Body of a robot gripper: an air piston moves a wedge that slides three jaws. Heights count from the robot's plate.
- Cap below: 6 thick, 97 mm spigot, six M5 screws at radius 55 from 0°.
- Piston: 95 bore, rim top reaching 34.5. Stem 25, sealed. Wedge collar 38, travelling between 34.5 and 54, hooks to radius 30.
- Jaws at 90, 210, 330°: 18.6 wide, underside 43.5, 28.5 over two 20° ribs a side, tips 3 high, at 47.9 and 57.5.
- Pressure star above, on three sprung pins: bushes 13.5, floor 38, spring seats 37, radius 35.5, at 30, 150, 270°.
- M8 bolts from above, radius 56, same angles. Dowels 8, radius 55.5, at 165, 285°.
- Upright 8 mm switches at 90, 210°, radius 56, tops 42.8.
- Cover: hexagon 53 across flats, underside 65.5.
- Base ports through the cap: radius 54.9, at 13 and 47°, each with a 5 x 1.5 O-ring. Purge air: M5.
- Switch brackets: 21.5 wide, 15 high, centred at height 19.8, two M3 screws each. 4 mm magnetic switches either side of the 90° one.
- Grease nipples: M6, one a jaw. Rating plate: 31 x 15, at 330°. Dust guards: two M3 screws a jaw.
- G1/8 hoses, 8 bar. Each jaw: 2,560 N outward at height 118.
- Diameter within 170. Yearly: 400.

Almost every face here guides, seals or seats something, so a casting would save little at 400 a year. I turn and mill 6061-T6 bar, hard anodise it and hone the bores.

The bolts set the walls: an 8.5 mm hole at radius 56 leaves 3.25 mm beside the cap's 97 mm mouth. Bolt heads seat at 36 mm in pockets open to three flats, so they sink below the 44.5 mm ledges and are reached from above.

The guideways run right out through the arms, which lets a broach size their teeth after disc milling. They are 19 mm wide, which gives the jaw's core 0.2 mm a side, with 0.04 mm at the flanks.

The cylinder roof is stepped: 35 mm high outside, 30 mm further in. That still leaves 2 mm under the pin springs' wells. Bosses of 12 mm radius give the bushes 5.25 mm of wall. The wedge gets two bearings, the 38 mm room and the 25 mm gland.

The part in CadQuery (millimetres):

```python
"""Housing."""

from math import acos, atan2, cos, degrees, hypot, radians, sin, sqrt, tan
import cadquery as cq

ARMS = (90, 210, 330)
BAYS = (30, 150, 270)
PORT_BAY, FRONT_BAY = BAYS[0], BAYS[2]
SWITCH_ARMS, PLATE_ARM = ARMS[:2], ARMS[2]
EDGE = 0.5
SMALL_EDGE = 0.3
COARSE = {2.5: 0.45, 3: 0.5, 4: 0.7, 5: 0.8, 6: 1, 8: 1.25}
CLEARANCE = {2.5: 2.9, 3: 3.4, 4: 4.5, 5: 5.5, 8: 8.5}
DRILL_POINT = 140
JIG_DRILL_POINT = 118
BODY_D = 150
BARREL_D = 125
CAP_T = 6
DECK_Z = 28
LEDGE_Z = 44.5
TOP_Z = 67
FLAT_X, FLAT_BLEND, BLEND_RUN_OUT = 65, 3, 0.05
ARM_W = 62
FACET_X, FACET_END_X, FACET_ANGLE, FACET_BLEND = 62, 68.6, 15, 10
BOSS_R, BOSS_BLEND = 12, 8
TOP_CHAMFER = 1
GUARD_THREAD, GUARD_Y, GUARD_Z, GUARD_DEPTH = 3, 17.7, 43, 8  # threads for a dust guard beside each jaw; their depth counts from x = 75, which leaves 5.9 in the round wall
MOUNT_R = 56
MOUNT_HOLE_D = CLEARANCE[8]
MOUNT_SEAT_D, MOUNT_SEAT_Z = 14, 36
DOWEL_D, DOWEL_DEPTH, DOWEL_R, DOWEL_ANGLES = 8, 10, 55.5, (165, 285)
DOWEL_CORE_D, DOWEL_CORE_DEPTH = 7.8, 11
BORE_D = 95
STEM_D = 25
ROOF_Z = 35
STEP_D, STEP_Z = 76, 30
GLAND_D, GLAND_Z = 37, 25
ROOM_D, ROOM_Z, ROOM_X, ROOM_CORNER, ROOM_MOUTH = 38, 34, 34.5, 6.5, 0.8
MOUTH_D, MOUTH_Z, MOUTH_LEAD_IN = 97, 12.7, 1.5
LEAD_ANGLE = 20
LEAD = tan(radians(LEAD_ANGLE))
BORE_Z = MOUTH_Z + (MOUTH_D - BORE_D) / 2 / LEAD
STEM_GROOVE_D = 29.2
STEM_GROOVE_W = 3.4
STEM_RING_Z = 29.5
PORT_RING_SEAT_D = 8.2
RING_SEAT_DEPTH = 1.15
SLOT_W, SLOT_Z = 19, 43.3
GROOVE_SPAN, GROOVE_TIP = 29, 2.9
RIB_ZS = (47.9, 57.5)
FLANK_ANGLE = 20
JAW_Z, JAW_H = 43.5, 24.5
CAP_SCREW = 5
CAP_SCREW_R = 55
CAP_SCREW_DEPTH = 12
CAP_SCREWS = range(0, 360, 60)
PORT_THREAD = 9.728
PORT_CORE_D = 8.8
PORT_Y, PORT_Z, PORT_THREAD_DEPTH, PORT_DEPTH = 16, 35.2, 8, 14.5
DUCT_D, DUCT_X = 3, 52.5
DUCT_R, DUCT_ANGLE = hypot(DUCT_X, PORT_Y), degrees(atan2(PORT_Y, DUCT_X))
OPEN_ANGLE, CLOSE_ANGLE = PORT_BAY - DUCT_ANGLE, PORT_BAY + DUCT_ANGLE
RISER_DEPTH, CLOSE_DUCT_DEPTH = 27.2, 27
CROSS_Z = 11.2
CROSS_PLUG = 4
CROSS_THREAD_DEPTH = 5.5
CROSS_DEPTH = (BARREL_D - MOUTH_D) / 2 + 1
PLUG = 5
PURGE_Y, PURGE_Z, PURGE_THREAD_DEPTH, PURGE_DEPTH = -15.3, 39.8, 7.5, 49
GREASE_SIDES = (1, -1, 1)
GREASE_X, GREASE_Z, GREASE_DUCT_D = 44, RIB_ZS[1], 2.5
GREASE_DUCT_DEPTH = (ARM_W - GROOVE_SPAN) / 2 + 1
NIPPLE_THREAD = 6
NIPPLE_THREAD_DEPTH = 7.5
NIPPLE_CORE_DEPTH = 10
COVER_AF = 53
COVER_CORNER = 4
COVER_T = 2
COVER_PLAY = 0.2
FINGER_GAP = 0.5
COVER_Z = JAW_Z + JAW_H - FINGER_GAP - COVER_T
COVER_SCREW = 2.5
COVER_SCREW_R = 26
COVER_THREAD_DEPTH = 3.7
COVER_SCREWS = range(0, 360, 60)
PIN_R = 35.5
BUSH_D = 13.5
BUSH_Z = 38
BUSH_GROOVE_D = 12
SET_SCREW = 3
SET_SCREW_Z = 64
WELL_D, WELL_Z = 8.8, 37  # the seat of each pin's spring
SWITCH_X = 56
SWITCH_TOP_Z = 42.8
SWITCH_WINDOW_D = 6.5
SWITCH_SLOT_W = 8.1
BRACKET_Z = 19.8
BRACKET_X = 55
BRACKET_T = 8
BRACKET_SCREW = 3
BRACKET_SCREW_Y = 8
BRACKET_SCREW_DZ = 4.4
BRACKET_THREAD_DEPTH = 4.4
NEST_W, NEST_H, NEST_CORNER, CLAMP_GAP = 26, 15.6, 2.2, 0.4
NEST_X = BRACKET_X - CLAMP_GAP
MAGNET_SLOT_D, MAGNET_SLOT_MOUTH, MAGNET_SLOT_X, MAGNET_SLOT_Y = 4.2, 3, 56.3, 20
MAGNET_SLOT_Z, MAGNET_SLOT_END_Z = 26, 37
PLATE_W = 31
PLATE_H = 15
PLATE_Z = 18
PLATE_X = 60.3
PLATE_MARGIN = 0.4


def polar(r, angle):
    return r * cos(radians(angle)), r * sin(radians(angle))


def turned(angle, x, y, z):
    """A point of an arm or bay at that angle, in the gripper's frame."""
    c, s = cos(radians(angle)), sin(radians(angle))
    return x * c - y * s, x * s + y * c, z


def outward(angle, x, y, z):
    """A place on the side of an arm or bay: z points outward, x across, y up."""
    return cq.Plane(turned(angle, x, y, z), turned(angle, 0, 1, 0), turned(angle, 1, 0, 0))


def underside(x, y, z):
    return cq.Plane((x, y, z), (1, 0, 0), (0, 0, -1))


def placed(tool, places):
    """A copy of the tool at each place."""
    return cq.Workplane().newObject([tool.val().moved(cq.Location(place)) for place in places])


def around(piece, angles):
    """A copy of the piece, drawn along x, for the arm or bay at each angle."""
    return cq.Workplane().newObject([piece.val().rotate((0, 0, 0), (0, 0, 1), angle) for angle in angles])


def core_d(thread):
    return round(thread - COARSE[thread], 1) if thread != 2.5 else 2.05


def drilled_depth(thread, depth):
    """Full-diameter depth of the core hole under a blind thread."""
    return depth + 1.6 * COARSE[thread]


def revolved(points):
    """A turned piece, from the (radius, height) points of its half section."""
    return cq.Workplane("XZ").polyline(points).close().revolve(360, (0, 0, 0), (0, 1, 0))


def drill(d, depth, point=DRILL_POINT, thread=0, thread_depth=0, mouth=0):
    """What a drill, a tap and a countersink take away below z = 0."""
    top = (thread or d) / 2
    wall = [(top + mouth, 0), (top, -mouth)] if mouth else [(top, 0)]
    if thread:
        wall += [(top, -thread_depth), (d / 2, -thread_depth)]
    tip = d / 2 / tan(radians(point / 2)) if point < 180 else 0
    return revolved([(0, 0), *wall, (d / 2, -depth), (0, -depth - tip)])


def tapped(thread, depth, point=DRILL_POINT, mouth=0):
    return drill(core_d(thread), drilled_depth(thread, depth), point, thread, depth, mouth)


def rib_half(y):
    """Half the height of a guide tooth at y from the jaw's middle."""
    return GROOVE_TIP / 2 + (GROOVE_SPAN / 2 - y) * tan(radians(FLANK_ANGLE))


def guide_points(width, span, bottom, top):
    """The toothed section of the guideway, as (across, height)."""
    root, tip = width / 2, span / 2
    side = [(root, bottom)]
    for z in RIB_ZS:
        side += [(root, z - rib_half(root)), (tip, z - rib_half(tip)),
                 (tip, z + rib_half(tip)), (root, z + rib_half(root))]
    side.append((root, top))
    return side + [(-y, z) for y, z in reversed(side)]


def deck():
    """The three flats, whose blends run out of the turned body."""
    r = BODY_D / 2 + BLEND_RUN_OUT
    half = 60 - degrees(acos(FLAT_X / r))
    outline = cq.Workplane().moveTo(*polar(r, ARMS[-1] + half))
    for angle in ARMS:
        outline = outline.lineTo(*polar(r, angle - half)).threePointArc(polar(r, angle), polar(r, angle + half))
    return (outline.close().extrude(LEDGE_Z)
            .edges("|Z").fillet(FLAT_BLEND)
            .faces(">Z").edges().chamfer(EDGE))


def arms():
    """The three arms above the ledges, with a boss for a star pin in each bay."""
    pin_x, pin_y = polar(PIN_R, 60)
    boss_x = pin_x + sqrt(BOSS_R**2 - (ARM_W / 2 - pin_y)**2)
    facet_y = ARM_W / 2 - (FACET_END_X - FACET_X) * tan(radians(FACET_ANGLE))
    side = [(boss_x, ARM_W / 2), (FACET_X, ARM_W / 2), (FACET_END_X, facet_y), (FACET_END_X + 12, facet_y - 12)]
    points = [(x, -y) for x, y in side] + side[::-1]
    outline = cq.Workplane(origin=(0, 0, DECK_Z)).moveTo(*turned(ARMS[-1], *points[-1], 0)[:2])
    for angle in ARMS:
        start, *others = [turned(angle, x, y, 0)[:2] for x, y in points]
        outline = outline.threePointArc(polar(PIN_R + BOSS_R, angle - 60), start)
        for x, y in others:
            outline = outline.lineTo(x, y)
    return (outline.close().extrude(TOP_Z - DECK_Z)
            .edges("|Z").filter(lambda e: hypot(e.Center().x, e.Center().y) < PIN_R + BOSS_R - 0.1).fillet(BOSS_BLEND)
            .edges("|Z").filter(lambda e: abs(hypot(e.Center().x, e.Center().y) - hypot(FACET_X, ARM_W / 2)) < 0.1)
            .fillet(FACET_BLEND)
            .faces(">Z").edges().chamfer(TOP_CHAMFER))


def room():
    """The room in which the wedge rises and sinks."""
    wing = (cq.Workplane(origin=(ROOM_X / 2, 0, ROOM_Z)).rect(ROOM_X, SLOT_W).extrude(TOP_Z)
            .edges("|Z").fillet(ROOM_CORNER))
    middle = cq.Workplane(origin=(0, 0, ROOM_Z)).circle(ROOM_D / 2).extrude(TOP_Z)
    return middle.union(around(wing, ARMS))


def cover_seat(play):
    return (cq.Workplane(origin=(0, 0, COVER_Z))
            .polygon(6, (COVER_AF + 2 * play) / cos(radians(30))).extrude(TOP_Z)
            .edges("|Z").fillet(COVER_CORNER + play))


def open_slot(width, x, z, height):
    """A round-ended slot that runs outward from x."""
    return cq.Workplane(origin=(x + 10, 0, z)).slot2D(20 + width, width).extrude(height)


def grease_places():
    """A place on the far wall of each arm: z points out of the wall."""
    return [cq.Plane(turned(angle, GREASE_X, side * ARM_W / 2, GREASE_Z), turned(angle, 1, 0, 0), turned(angle, 0, side, 0))
            for angle, side in zip(ARMS, GREASE_SIDES)]


BRACKET_SCREWS = ((BRACKET_SCREW_Y, -BRACKET_SCREW_DZ), (-BRACKET_SCREW_Y, BRACKET_SCREW_DZ))

body, barrel, bore, mouth, stem = BODY_D / 2, BARREL_D / 2, BORE_D / 2, MOUTH_D / 2, STEM_D / 2
groove = STEM_RING_Z - STEM_GROOVE_W / 2, STEM_RING_Z + STEM_GROOVE_W / 2

# A deck with three flats and the arms on it, all within the turned body
housing = deck().union(arms()).intersect(revolved([
    (stem, TOP_Z), (stem, groove[1]), (STEM_GROOVE_D / 2, groove[1]), (STEM_GROOVE_D / 2, groove[0]), (stem, groove[0]),
    (stem, GLAND_Z + EDGE), (stem + EDGE, GLAND_Z), (GLAND_D / 2, GLAND_Z), (GLAND_D / 2, STEP_Z), (STEP_D / 2, STEP_Z),
    (STEP_D / 2, ROOF_Z), (bore, ROOF_Z), (bore, BORE_Z), (mouth, MOUTH_Z), (mouth, CAP_T + MOUTH_LEAD_IN),
    (mouth + MOUTH_LEAD_IN * LEAD, CAP_T), (barrel - SMALL_EDGE, CAP_T), (barrel, CAP_T + SMALL_EDGE),
    (barrel, DECK_Z), (body - EDGE, DECK_Z), (body, DECK_Z + EDGE), (body, TOP_Z - EDGE), (body - EDGE, TOP_Z)]))

# Guideways, wedge room and the cover's seat. The teeth are disc-milled and sized by a broach in place of a form cutter
guideway = cq.Workplane("YZ").polyline(guide_points(SLOT_W, GROOVE_SPAN, SLOT_Z, TOP_Z)).close().extrude(BODY_D)
guideway_edge = (cq.Workplane("YZ")
                 .polyline([(-SLOT_W / 2 - SMALL_EDGE, TOP_Z), (-SLOT_W / 2, TOP_Z - SMALL_EDGE),
                            (SLOT_W / 2, TOP_Z - SMALL_EDGE), (SLOT_W / 2 + SMALL_EDGE, TOP_Z)])
                 .close().extrude(BODY_D))
housing = (
    housing
    .cut(around(guideway, ARMS))
    .cut(around(guideway_edge, ARMS))
    .cut(room())
    .cut(cover_seat(COVER_PLAY))
    .cut(drill(STEM_D, 1, 180, mouth=EDGE).translate((0, 0, ROOM_Z)))
    .cut(drill(ROOM_D, 1, 180, mouth=ROOM_MOUTH).translate((0, 0, COVER_Z)))
    .cut(placed(tapped(COVER_SCREW, COVER_THREAD_DEPTH),
                [cq.Plane((*polar(COVER_SCREW_R, angle), COVER_Z)) for angle in COVER_SCREWS]))
)

# Star: seats for bushes and springs, and set screws
pins = [cq.Plane((*polar(PIN_R, angle), TOP_Z)) for angle in BAYS]
housing = (
    housing
    .cut(placed(drill(BUSH_D, TOP_Z - BUSH_Z, 180, mouth=SMALL_EDGE), pins))
    .cut(placed(drill(WELL_D, TOP_Z - WELL_Z, 180), pins))
    .cut(placed(drill(SET_SCREW, BOSS_R - BUSH_GROOVE_D / 2, 180),
                [outward(angle, PIN_R + BOSS_R, 0, SET_SCREW_Z) for angle in BAYS]))
)

# Mounting bolts, with their seats open to the flats, and dowels
seat_edge = open_slot(MOUNT_SEAT_D + 2 * EDGE, MOUNT_R, LEDGE_Z - EDGE, 2 * EDGE).faces("<Z").edges().chamfer(EDGE)
housing = (
    housing
    .cut(around(open_slot(MOUNT_SEAT_D, MOUNT_R, MOUNT_SEAT_Z, LEDGE_Z - MOUNT_SEAT_Z), BAYS))
    .cut(around(seat_edge, BAYS))
    .cut(placed(drill(MOUNT_HOLE_D, MOUNT_SEAT_Z, mouth=SMALL_EDGE),
                [cq.Plane((*polar(MOUNT_R, angle), MOUNT_SEAT_Z)) for angle in BAYS]))
    .cut(placed(drill(DOWEL_CORE_D, DOWEL_CORE_DEPTH, thread=DOWEL_D, thread_depth=DOWEL_DEPTH, mouth=EDGE),
                [underside(*polar(DOWEL_R, angle), CAP_T) for angle in DOWEL_ANGLES]))
    .cut(placed(tapped(CAP_SCREW, CAP_SCREW_DEPTH),
                [underside(*polar(CAP_SCREW_R, angle), CAP_T) for angle in CAP_SCREWS]))
)

# Air: a riser joins each side port to its base port; one leads in over the piston, the other under it
risers = [underside(*polar(DUCT_R, angle), CAP_T) for angle in (OPEN_ANGLE, CLOSE_ANGLE)]
cross = [outward(OPEN_ANGLE, barrel, 0, CROSS_Z)]
housing = (
    housing
    .cut(placed(drill(PORT_RING_SEAT_D, RING_SEAT_DEPTH, 180), risers))
    .cut(placed(drill(DUCT_D, RISER_DEPTH), risers))
    .cut(placed(drill(PORT_CORE_D, PORT_DEPTH, JIG_DRILL_POINT, PORT_THREAD, PORT_THREAD_DEPTH),
                [outward(PORT_BAY, FLAT_X, y, PORT_Z) for y in (-PORT_Y, PORT_Y)]))
    .cut(placed(drill(DUCT_D, CLOSE_DUCT_DEPTH, JIG_DRILL_POINT), [outward(PORT_BAY, FLAT_X, PORT_Y, PORT_Z)]))
    .cut(placed(drill(core_d(CROSS_PLUG), barrel - DUCT_R, JIG_DRILL_POINT, CROSS_PLUG, CROSS_THREAD_DEPTH), cross))
    .cut(placed(drill(DUCT_D, CROSS_DEPTH, 180), cross))
)

# Purge air reaches the wedge room from the front flat; the room holds no pressure, and breathes through the guideways
housing = housing.cut(placed(drill(core_d(PLUG), PURGE_DEPTH, JIG_DRILL_POINT, PLUG, PURGE_THREAD_DEPTH, 0.15),
                             [outward(FRONT_BAY, FLAT_X, PURGE_Y, PURGE_Z)]))

# Grease ducts, into the upper groove of each guideway
housing = (
    housing
    .cut(placed(drill(core_d(NIPPLE_THREAD), NIPPLE_CORE_DEPTH, JIG_DRILL_POINT, NIPPLE_THREAD, NIPPLE_THREAD_DEPTH),
                grease_places()))
    .cut(placed(drill(GREASE_DUCT_D, GREASE_DUCT_DEPTH, 180), grease_places()))
)

# Switch slots, bracket nests, the rating plate's flat and the dust guard's threads
nest = (cq.Workplane("YZ", origin=(NEST_X, 0, BRACKET_Z)).rect(NEST_W, NEST_H).extrude(2 * BRACKET_T)
        .edges("|X").fillet(NEST_CORNER))
switch_seat = (cq.Workplane(origin=(SWITCH_X, 0, BRACKET_Z))
               .circle(SWITCH_SLOT_W / 2).extrude(SWITCH_TOP_Z - BRACKET_Z))
switch_window = (cq.Workplane(origin=(SWITCH_X, 0, BRACKET_Z))
                 .circle(SWITCH_WINDOW_D / 2).extrude(SLOT_Z - BRACKET_Z + 1))
magnet_slot_mouths = (cq.Workplane(outward(ARMS[0], MAGNET_SLOT_X, 0, 0))
                      .pushPoints([(-MAGNET_SLOT_Y, MAGNET_SLOT_Z / 2), (MAGNET_SLOT_Y, MAGNET_SLOT_Z / 2)])
                      .slot2D(MAGNET_SLOT_Z - 1, MAGNET_SLOT_MOUTH, 90).extrude(BRACKET_T))
plate_flat = (cq.Workplane(outward(PLATE_ARM, PLATE_X, 0, PLATE_Z))
              .rect(2 * PLATE_W, PLATE_H + 2 * PLATE_MARGIN).extrude(BRACKET_T))
housing = (
    housing
    .cut(around(nest, SWITCH_ARMS))
    .cut(around(open_slot(SWITCH_SLOT_W, SWITCH_X, 0, BRACKET_Z), SWITCH_ARMS))
    .cut(around(switch_seat, SWITCH_ARMS))
    .cut(around(switch_window, SWITCH_ARMS))
    .cut(placed(tapped(BRACKET_SCREW, BRACKET_THREAD_DEPTH),
                [outward(angle, NEST_X, y, BRACKET_Z + dz) for angle in SWITCH_ARMS for y, dz in BRACKET_SCREWS]))
    .cut(placed(drill(MAGNET_SLOT_D, MAGNET_SLOT_END_Z - CAP_T),
                [underside(*turned(ARMS[0], MAGNET_SLOT_X, y, CAP_T)) for y in (-MAGNET_SLOT_Y, MAGNET_SLOT_Y)]))
    .cut(magnet_slot_mouths)
    .cut(plate_flat)
    .cut(placed(tapped(GUARD_THREAD, GUARD_DEPTH),
                [outward(angle, body, y, GUARD_Z) for angle in ARMS for y in (-GUARD_Y, GUARD_Y)]))
)

result = housing
```
